Current from a row of AA cells has to get from the holder's end wall into the circuit board above it. Design the metal piece for that; it is used at both ends of each holder, 80,000 a year.

All distances run from the centre of the eyelet that rivets it to the wall. The eyelet's shank is 2.4 mm across, and its grip leaves 0.4 mm for this piece. The holder's floor is 7.15 mm away, with a slot 2 x 1.1 mm through it. The board's near face is at 7.95 mm; it is 1.6 mm thick, with a 1.4 mm hole, and is soldered on its far side. The room inside the holder is 14.7 mm wide.

It carries 2.6 A at most. The cells press on the eyelet with up to 9 N, and knocks on the holder mustn't push the piece through the board.

Wall, slot and board hole all lie in one plane, so the piece can be flat: blanked and pierced from 0.4 mm brass strip, with no bends. It is then tinned for soldering.

A ring, 8 mm across with a 2.55 mm hole, spreads the eyelet's clamping. From it a neck, 3 mm wide, runs toward the board and stands on the holder's floor. The neck is wider than the slot, so the piece can't slide through.

Only the tail goes on, 1 mm wide. Its diagonal is 1.08 mm, which enters the 1.4 mm hole easily and leaves room for solder. It ends 10.75 mm from the eyelet's centre, 1.2 mm beyond the board. Its 0.4 mm² adds about half a milliohm over the tail's length, negligible at 2.6 A.

The part in FreeCAD (millimetres):

```python
"""Cell contact."""

import math

import FreeCAD as App
import Part
from FreeCAD import Vector

pcb = 1.6
run_play = 0.15
holder_floor = 0.8
cell_d = 14.3
cell_z = holder_floor + cell_d / 2
contact_t, contact_d, contact_tail_w, contact_proud = 0.4, 8, 1, 1.2
eyelet_d = 2.4
contact_tail = cell_z + pcb + contact_proud
contact_neck, contact_neck_w = cell_z - holder_floor, 3


def contact_outline():
    """A ring under the eyelet's head, a neck that stands on the floor, and a solder tail along -y."""
    r = contact_d / 2
    neck_x, tail_x = contact_neck_w / 2, contact_tail_w / 2
    neck_y = -math.sqrt(r**2 - neck_x**2)  # where the neck leaves the ring
    ring = Part.Arc(Vector(neck_x, neck_y, 0), Vector(0, r, 0), Vector(-neck_x, neck_y, 0))
    neck_and_tail = Part.makePolygon([
        Vector(-neck_x, neck_y, 0),
        Vector(-neck_x, -contact_neck, 0),
        Vector(-tail_x, -contact_neck, 0),
        Vector(-tail_x, -contact_tail, 0),
        Vector(tail_x, -contact_tail, 0),
        Vector(tail_x, -contact_neck, 0),
        Vector(neck_x, -contact_neck, 0),
        Vector(neck_x, neck_y, 0),
    ])
    return Part.Face(Part.Wire([ring.toShape()] + neck_and_tail.Edges))


contact = contact_outline().extrude(Vector(0, 0, contact_t))
corners = [e for e in contact.Edges if e.BoundBox.ZLength > contact_t / 2 and e.CenterOfMass.y < -1]
contact = contact.makeFillet(0.25, corners)
contact = contact.cut(Part.makeCylinder((eyelet_d + run_play) / 2, contact_t + 2, Vector(0, 0, -1)))

result = contact
Part.show(result)
```
